A humanoid robot's knee drive is a round unit whose electronics lie open at the rear, and this part shuts them off from fingers, knocks and hall dust. Measured back from the drive's end plate, 112 mm across, an 84 mm board reaches 4.1 mm, its motor socket 7.6 mm, and three cable sockets up to 12.1 mm; these stand 20 to 33 mm from the axis and up to 23.5 mm to either side, mouths outward. Their plugs go in radially once this part is on, with their undersides 4.4 mm from the end plate, and a clamp over them shares two of the four M2.5 threads, which lie at 53 mm radius, 35° and 135° to each side of the plugs' middle; 400 are needed a year.

A shallow round cup is lathe work, and 6061 aluminium stands knocks at small thickness. The floor is 1.5 mm thick and lies 8.5 mm from the end plate, 0.9 mm clear of the motor socket.

The cable sockets are taller than that, so they stand in a milled slot. It is 50 mm wide, 1.5 mm clear on each side, and runs out through the rim. There it stops 4.4 mm above the end plate and leaves a sill level with the plugs' undersides, so plugs can go in with the cap in place.

The wall is 6 mm thick, which gives the 2.9 mm screw holes metal on both sides. Between the screws it needs no such thickness, and three milled scallops thin it to 2 mm. The uneven screw angles let the cap go on only one way round.

CAD program (CadQuery, mm):

```python
"""Large drive cap. z = 0 is the face of the drive's output flange, and rearward is -z: the end plate's rear face lies at z = -73, the cap's outer face at -83. The plugs go in from +x."""

import math
import cadquery as cq

CLEAR = {2: 2.4, 2.5: 2.9, 3: 3.4, 4: 4.5, 5: 5.5, 6: 6.6, 8: 9}
LEAD_IN = 0.5
PLUG = (13, 14, 6.5)  # twin socket for 30 A: length, width, height
PLUG_R, SLOT = 26.5, 50
GEARS_L = 20
RIM, PROUD, LIP, BEARING, STATOR = 112, 9, 3, (50, 80, 13), 100
MOTOR_L, SHIELD_T, CAP_L, CAP_T = 25.5, 2.5, 10, 1.5  # from the gear set's rear face to the housing's; end shield; cap
CAP_WALL, CAP_SCALLOP, CAP_POST = 2, 9, 7  # the cap's wall is thinned from inside, and keeps a post round each screw
SILL = 4.4

REAR = -PROUD - LIP - BEARING[2] - GEARS_L - MOTOR_L
SHIELD = REAR - SHIELD_T
CAP = SHIELD - CAP_L


def polar(radius, angle):
    return radius * math.cos(math.radians(angle)), radius * math.sin(math.radians(angle))


def arc_slot(plane, radius, width, start, end):
    """A slot along a circle about the origin; the angles are those of its ends' centres."""
    outer, inner, middle = radius + width / 2, radius - width / 2, (start + end) / 2
    return (
        plane.moveTo(*polar(outer, start))
        .threePointArc(polar(outer, middle), polar(outer, end))
        .tangentArcPoint(polar(inner, end), relative=False)
        .threePointArc(polar(inner, middle), polar(inner, start))
        .tangentArcPoint(polar(outer, start), relative=False)
        .close()
    )


def top(z):
    return cq.Workplane("XY", origin=(0, 0, z))


def cap_screws():
    """The first two flank the cables and hold their clamp as well; shield and cap so fit one way only."""
    r = (RIM + STATOR) / 4
    beside = round(math.degrees(math.asin((SLOT / 2 + 5.5) / r)))
    return [polar(r, angle) for angle in (beside, -beside, 135, -135)]


def cap_scallops():
    """From screw to screw, but for the sill under the plugs."""
    r, screws = (RIM - CAP_SCALLOP) / 2 - CAP_WALL, sorted(math.degrees(math.atan2(y, x)) % 360 for x, y in cap_screws())
    post = round(math.degrees((CAP_POST + CAP_SCALLOP) / 2 / r))
    return [arc_slot(top(CAP + CAP_T), r, CAP_SCALLOP, a + post, b - post).extrude(CAP_L - CAP_T) for a, b in zip(screws, screws[1:])]


def cap_section():
    c = LEAD_IN
    return [(0, CAP), (RIM / 2 - c, CAP), (RIM / 2, CAP + c), (RIM / 2, SHIELD - 0.3), (RIM / 2 - 0.3, SHIELD), (STATOR / 2, SHIELD),
            (STATOR / 2, CAP + CAP_T), (0, CAP + CAP_T)]


def plug_slot():
    x0 = PLUG_R - PLUG[0] / 2 - 2
    return (
        top(CAP)
        .center((x0 + RIM) / 2, 0)
        .rect(RIM - x0, SLOT)
        .extrude(CAP_L - SILL)
        .edges("|Z")
        .fillet(4)
    )


part = cq.Workplane("XZ").polyline(cap_section()).close().revolve(360, (0, 0), (0, 1))
for scallop in cap_scallops():
    part = part.cut(scallop)
part = part.cut(plug_slot())  # the leads' plugs go in here
part = part.cut(top(SHIELD).pushPoints(cap_screws()).circle(CLEAR[2.5] / 2).extrude(-CAP_L))

result = part
```
